- Closes the top of a clamp truck's support leg and gives a frame post its foot.
- Datum: x = 0 at the post's face furthest from the leg's tip, running towards the tip; y = 0 at the side wall's inner face, running towards the truck's middle; heights from the floor.
- Side wall: ends at x = 822, top at 303 beyond the post.
- Inner girder: y 135 to 155, top at 293, ends at x = 767.
- Post: box 220 x 100 with 10 mm walls, x 0 to 220, y 0 to 100, foot at 303. A 5 mm lead runs up inside it.
- Button housing on top: x 375 to 569, y 22 to 98. Its 6 mm lead enters at (430, 60).
- The wheel inside reaches a height of 285.
- Paper rolls 1,600 in diameter stand with their axis at (1317, 760); stay 10 clear.
- Load: a person's foot, 1 kN. The side wall takes the post's bending.
- Indoors; 60 a year.

The plate lies on the girder at 293 and ends flush with the wall at 303, so it is 10 mm thick. That matches the post's wall, and both heat alike in the weld. It clears the wheel by 8 mm. S355 plate welds well, and 1 kN over the 135 mm between girder and wall is a trifle.

The inner corner is the one shape that matters. Left square at (822, 155), it would lie 782 mm from the roll's axis, inside the roll's 800 mm radius. I cut it from (767, 155) to (822, 110), which leaves 16 mm.

The plate starts 20 mm behind the post, so there is a ledge for the weld. Two 30 mm holes, at (110, 50) and (430, 60), pass the leads up the post and into the button housing.

The part in CadQuery (millimetres):

```python
"""Leg top, drawn in the truck's own x and y: the brief's (0, 0) lies at (1878, 760), and its y runs the other way. The underside, 293 above the floor, lies on z = 0."""

import cadquery as cq

WALL_Y, WALL_T = 780, 20
BAY_Y = WALL_Y - WALL_T
LEG_X = 2700
LEG_Y = 605
LEG_TOP_T = 10
TOE_X, TOE_Y = 2645, 650  # each leg's inner corner is cut back, so that the largest roll stands deep between the arms
POST_X = 1878
POST_W = 220
POST_H = 100
POD_AT = (2350, 700)
POD_BUTTON_X = POD_AT[0] - 42

plate = (
    cq.Workplane("XY")
    .polyline([(POST_X - 20, LEG_Y), (TOE_X, LEG_Y), (LEG_X, TOE_Y), (LEG_X, BAY_Y), (POST_X - 20, BAY_Y)])
    .close()
    .extrude(LEG_TOP_T)
)
holes = (
    cq.Workplane("XY")
    .pushPoints([(POD_BUTTON_X, POD_AT[1]), (POST_X + POST_W / 2, BAY_Y - POST_H / 2)])  # cable ways, to the pod and up the post
    .circle(30 / 2)
    .extrude(LEG_TOP_T)
)

result = plate.cut(holes)
```
